This housing holds the rack and pinion that steer a light driverless vehicle, and carries the steering motor on top. 100 are needed a year.

Datum: the pinion's vertical axis, at the mounting plate's top face; x along the rack, y rearward.

- Rack: 22 mm diameter, axis at y 24, z 50. It slides in two press-in bushes, 28 mm outside and 20 mm long. Their 8 mm flanges are the travel stops, with outer faces at x ±110.
- Pinion: 38 mm over its teeth. Bearings 15 × 32 × 9 with its lower face at z 12, and 20 × 42 × 12 with its lower face at z 78.
- Plate, 4 mm thick: four M8 × 20 screws from below at x ±45 and ±85, y 24.
- Motor: flange on top at z 90, 10 mm thick, two M8 × 25 screws at x ±62, y 24.
- Load: 43 N m at the pinion, 2.5 kN along the rack, also against a stop.
- Air must pass inside from one end to the other. Spray outside.

Alignment governs this part: two bearing seats on one axis and two bush seats on another, 24 mm apart. At 100 a year I mill it from a 6061-T6 block and anodise it; a casting would need the same bores machined.

All pinion bores open upward and shrink on the way down: 42, 40, 32 and 24 mm. They are cut in one clamping, and the 38 mm teeth drop in from above. The 24 mm bore leaves a shoulder under the lower bearing's outer ring only. It also runs out through the foot, where the plate covers it, but bare joints at the foot and on top would let spray in. Both faces therefore get an unbroken bead of neutral-cure silicone sealant round the bore when they are screwed down, and a new one whenever they are opened. On top it runs 8 mm outside the bore, clear of the upper bearing, which lies flush there.

The rack's bore is 24 mm, 1 mm clear all round, so air passes along it. It opens into the 40 mm bore, where the teeth meet. Seats of 28 mm, 21 mm deep, take the bushes, with 8 mm of wall beside them. The end faces stand at ±102 mm, which puts the flanges at ±110.

In plan it is a 204 × 44 mm bar with a 64 mm wide nose round the pinion. The foot's screws reach 16 mm into it, two diameters, and stay below the rack.

Six screw holes fasten the housing to the plate and to the motor: four from below at x ±45 and ±85 and two from above at x ±62, all at y 24. They are drilled 6.8 mm, 22 mm deep, and tapped M8 for 18 mm; the model shows them as drilled. Under the drill's point, the upper two leave 4 mm of wall over the rack's bore.

The model, in CadQuery:

```python
"""Rack housing."""

import cadquery as cq

RAIL_H = 60
LOW_Z = 180
FLOOR_Z = LOW_Z + RAIL_H / 2
RACK_Y = 100
RACK_Z = 260
RACK_PITCH_LINE = 7
MODULE = 2
PINION_TEETH = 17
PINION_R = MODULE * PINION_TEETH / 2
PINION_Y = RACK_Y - RACK_PITCH_LINE - PINION_R
HOUSING_H = 90
HOUSING_X = 102
HOUSING_BORE = 24
RACK_BUSH_D = 28
RACK_BUSH_L = 20
HOUSING_PLAN = [(32, -32), (32, 2), (HOUSING_X, 2), (HOUSING_X, 46)]
BEARING_FIT = 0.01
HOUSING_SEATS = [(42 - BEARING_FIT, 78), (40, 21), (32 - BEARING_FIT, 12), (24, 0)]  # bores on the pinion's axis, and their floors


def both_sides(half):
    """The corners of a symmetric outline from those of its right half."""
    return [*half, *((-x, y) for x, y in reversed(half) if x)]


RACK_AXIS = RACK_Y - PINION_Y, RACK_Z - FLOOR_Z

part = (
    cq.Workplane("XY")
    .polyline(both_sides(HOUSING_PLAN))
    .close()
    .extrude(HOUSING_H)
    .edges("|Z and <Y")
    .fillet(20)
    .edges(cq.selectors.BoxSelector((-33, 1, 1), (33, 3, HOUSING_H - 1)))
    .fillet(12)
)

for d, floor in HOUSING_SEATS:
    part = part.cut(cq.Workplane("XY", origin=(0, 0, floor)).circle(d / 2).extrude(HOUSING_H))

part = part.cut(
    cq.Workplane("YZ").center(*RACK_AXIS).circle(HOUSING_BORE / 2).extrude(HOUSING_X, both=True)
)
for side in (1, -1):
    part = part.cut(
        cq.Workplane("YZ", origin=(side * HOUSING_X, *RACK_AXIS))
        .circle(RACK_BUSH_D / 2)
        .extrude(-side * (RACK_BUSH_L + 1))
    )

for z, way, places in ((0, 1, (-85, -45, 45, 85)), (HOUSING_H, -1, (-62, 62))):
    part = part.cut(
        cq.Workplane("XY", origin=(0, 0, z))
        .pushPoints([(x, RACK_AXIS[0]) for x in places])
        .circle(6.8 / 2)
        .extrude(way * 22)
    )  # as drilled; tapped M8, 18 mm deep

result = part
```
